Each wheel of a small robot sits directly on the shaft of a gearmotor lying on a circuit board. This piece holds the motor down. Datum: the board's top, the motor's vertical mid-plane and its front face.

- Motor: 12 mm wide, 10 mm high and 24 mm long from front face to rear end, resting on the board.
- Its gearbox is open at the sides. Brass plates 0.8 mm thick begin 0, 5.2 and 8.2 mm behind the front face; posts and gears between them reach 5 mm from the mid-plane.
- Board: 1.6 mm thick, with 2.2 mm holes 10 mm to each side, 5.75 mm behind the face. It ends 0.5 mm ahead of the face.
- A cell holder starts 14.3 mm to one side. Height is free to 15 mm.
- Load: 12 N upward at the wheel, 13 mm ahead of the face; 0.04 N m of motor torque.
- The motor must not creep lengthwise or rattle.
- 10,000 a year.

The motor needs clamping downward and locating lengthwise, which one moulded ABS saddle can do. Its room is 9.85 mm high over a 10 mm motor, so the feet stay 0.15 mm off the board and the screws pull the roof onto the motor.

A rib on each side enters the 4.4 mm gap between the first two brass plates. It is 4.1 mm long at the feet and stands in by 0.7 mm, which overlaps the plates yet clears the gears.

The ears hold M2 lock nuts in hexagon pockets over a 1.6 mm floor, with screws from below, so no spanner is needed beside the cell holder. They end 13.5 mm from the mid-plane.

The wheel's 12 N, levered about the motor's rear end, becomes about 24 N at the saddle. Even taken at the middle of the 1.5 mm roof, over its 12.2 mm span, that bends it at about 17 MPa, which ABS carries.

The open ends lean in by 3 degrees from 12.4 mm at the feet, so that core and cavity close on each other without rubbing.

The part in FreeCAD (millimetres):

```python
"""Motor bracket. Its feet are at z = 0, 0.15 above the board; the motor lies along y, with its mid-plane at x = 0 and its front face at y = 5.75."""

import math
import FreeCAD as App
import Part
from FreeCAD import Vector

DRAFT = 0.6  # of the mouldings, degrees
SLOPE = math.tan(math.radians(DRAFT))
SHUT_OFF = 3  # edges along which a mould's core shuts on its cavity, degrees
M2_CLEAR = 2.2

MOTOR_W = 12
MOTOR_H = 10
GEAR_PLATE_T, GEAR_PLATES = 0.8, (0, 5.2, 8.2)
BRACKET_L, BRACKET_WALL, BRACKET_PLAY = 11.5, 1.5, 0.1
BRACKET_FOOT_L = 12.4  # its open ends lean in from here
BRACKET_GAP = 0.15  # under its feet, so that the screws draw it onto the motor
BRACKET_ROOM_H = MOTOR_H - BRACKET_GAP
BRACKET_SCREW_X, BRACKET_EAR_H, BRACKET_NUT_Z = 10, 4.2, 1.6
DECK_D = 110

ORIGIN = Vector(0, 0, 0)
UP = Vector(0, 0, 1)


def wedge(width, height, lean, length):
    """A block along y, centred on the z axis. Its two flanks stand width apart at z = 0, and lean in by that angle."""
    low = width / 2
    high = low - height * math.tan(math.radians(lean))
    y = -length / 2
    outline = Part.makePolygon([
        Vector(-low, y, 0),
        Vector(low, y, 0),
        Vector(high, y, height),
        Vector(-high, y, height),
        Vector(-low, y, 0),
    ])
    return Part.Face(outline).extrude(Vector(0, length, 0))


def bracket_ends():
    """What lies between the bracket's two open ends."""
    return wedge(BRACKET_FOOT_L, MOTOR_H + 2 * BRACKET_WALL, SHUT_OFF, DECK_D).rotated(ORIGIN, UP, 90)


def bracket_rib(width, length):
    """A rib that widens upwards by the draft, with its corners rounded from nothing at z = 0."""
    parts = [wedge(length, BRACKET_ROOM_H, -DRAFT, width).rotated(ORIGIN, UP, 90)]
    for sx, sy, angle in ((1, 1, 0), (-1, 1, 90), (-1, -1, 180), (1, -1, 270)):
        corner = Part.makeCone(0, BRACKET_ROOM_H * SLOPE, BRACKET_ROOM_H, ORIGIN, UP, 90)
        parts.append(corner.rotated(ORIGIN, UP, angle).translated(Vector(sx * width / 2, sy * length / 2, 0)))
    return wedge(width, BRACKET_ROOM_H, -DRAFT, length).multiFuse(parts).removeSplitter()


def bracket_room():
    """The motor's way through the bracket, with a rib on each side between two of the gearbox's plates."""
    room = MOTOR_W + 2 * (BRACKET_PLAY + MOTOR_H * SLOPE)
    gap = GEAR_PLATES[1] - GEAR_PLATE_T
    way = wedge(room, BRACKET_ROOM_H, DRAFT, BRACKET_FOOT_L + 1)
    rib = bracket_rib(1.4, gap - 0.3)
    for s in (1, -1):
        way = way.cut(rib.translated(Vector(s * room / 2, BRACKET_L / 2 - GEAR_PLATE_T - gap / 2, 0)))
    return way


def bracket_ears():
    """A slot-shaped plate, 7 wide, round the two screws."""
    ends = []
    for x, angle in ((BRACKET_SCREW_X, -90), (-BRACKET_SCREW_X, 90)):
        end = Part.makeCone(3.5, 3.5 - BRACKET_EAR_H * SLOPE, BRACKET_EAR_H, ORIGIN, UP, 180)
        ends.append(end.rotated(ORIGIN, UP, angle).translated(Vector(x, 0, 0)))
    middle = wedge(7, BRACKET_EAR_H, DRAFT, 2 * BRACKET_SCREW_X).rotated(ORIGIN, UP, 90)
    return middle.multiFuse(ends).removeSplitter()


room = MOTOR_W + 2 * BRACKET_PLAY
top = BRACKET_ROOM_H + BRACKET_WALL
bracket = wedge(room + 2 * BRACKET_WALL + 0.4, top, DRAFT, BRACKET_FOOT_L + 1)
bracket = bracket.common(bracket_ends())
top_edges = [e for e in bracket.Edges if e.CenterOfMass.z > top - 0.01 and abs(e.CenterOfMass.x) > 1]
bracket = bracket.makeFillet(1.2, top_edges)
bracket = bracket.fuse(bracket_ears()).removeSplitter()
bracket = bracket.cut(bracket_room())

nut_r = 2.03 / math.cos(math.radians(30))
for x in (-BRACKET_SCREW_X, BRACKET_SCREW_X):
    corners = []
    for i in range(6):
        a = math.radians(30 + 60 * i)
        corners.append(Vector(x + nut_r * math.cos(a), nut_r * math.sin(a), BRACKET_NUT_Z))
    nut = Part.Face(Part.makePolygon(corners + corners[:1])).extrude(Vector(0, 0, BRACKET_EAR_H))
    bracket = bracket.cut(nut)
    bracket = bracket.cut(Part.makeCylinder(M2_CLEAR / 2, BRACKET_EAR_H + 2, Vector(x, 0, -1)))

result = bracket.removeSplitter()
Part.show(result)
```
